- Carries a spray hose beneath a drone's arm.
- Arm: a smooth 30 mm tube, open at one end during assembly. Datum: its axis.
- Hose: polyurethane, 6 mm outside. It must be able to slide a little lengthwise.
- Between two clips the arm folds down by 90° about a level pin, 21 mm below the axis. The clips sit 82 mm inboard and 182 mm outboard of that pin, and folding must not stretch the hose.
- The fold joint lies between the clips: a lug 25 mm wide that reaches 30 mm below the axis, and a 45 mm sleeve round the arm. The hose passes round both, with 290 mm of it between the clips.
- Loads: the filled hose, propeller wash, vibration.
- Spray chemicals and sunlight. No screws or holes in the tube.
- 2,400 a year.

With both eyes level with the fold pin, they are farthest apart when the arm is straight, 82 + 182 mm, so folding can slacken the hose but not stretch it. That puts the eye 21.5 mm below the tube's axis, within 0.5 mm of the pin's level, and makes the clip a figure of eight. A straight hose would run into the joint's lug and sleeve, so the 290 mm between the clips, 26 mm more than the eyes' 264 mm, must be kept when the hose is fitted.

EPDM rubber resists weather and water-based sprays, and it can hold by its own stretch. The large hole is 29.3 mm, 0.7 mm under the tube, so the clip grips without a fastener and can still be pushed along to its place. The small one is 6 mm, the hose's own size, which guides the hose but lets it slide.

There is at least 3.2 mm of rubber round both holes, and a 9.6 mm wide neck joins them. The weight is slight, so 3 mm sheet is thick enough. One stroke of a steel-rule die cuts the outline and both holes, which suits 2,400 a year.

The model, in FreeCAD:

```python
"""Hose clip. The tube's axis is z, through the origin; +x points down, to the hose."""

import FreeCAD as App
import Part
from FreeCAD import Vector

STRETCH = 0.7
TUBE_D = 30
DROP_D = 6
CLIP_T = 3
CLIP_DROP = 21.5
CLIP_WALL = 3.2


def clip_section(tube, held, apart, thick, wall=CLIP_WALL):
    """A rubber figure of eight, stretched over a tube, with an eye at +x for the hose, which runs along z."""
    tube_at = Vector(0, 0, -thick / 2)
    held_at = Vector(apart, 0, -thick / 2)
    ring = Part.makeCylinder(tube / 2 + wall, thick, tube_at)
    web = Part.makeBox(apart, 3 * wall, thick, Vector(0, -1.5 * wall, -thick / 2))
    eye = Part.makeCylinder(held / 2 + wall, thick, held_at)
    body = ring.multiFuse([web, eye]).removeSplitter()
    body = body.cut(Part.makeCylinder(held / 2, thick, held_at))
    return body.cut(Part.makeCylinder((tube - STRETCH) / 2, thick, tube_at))


clip = clip_section(TUBE_D, DROP_D, CLIP_DROP, CLIP_T)

result = clip
Part.show(result)
```
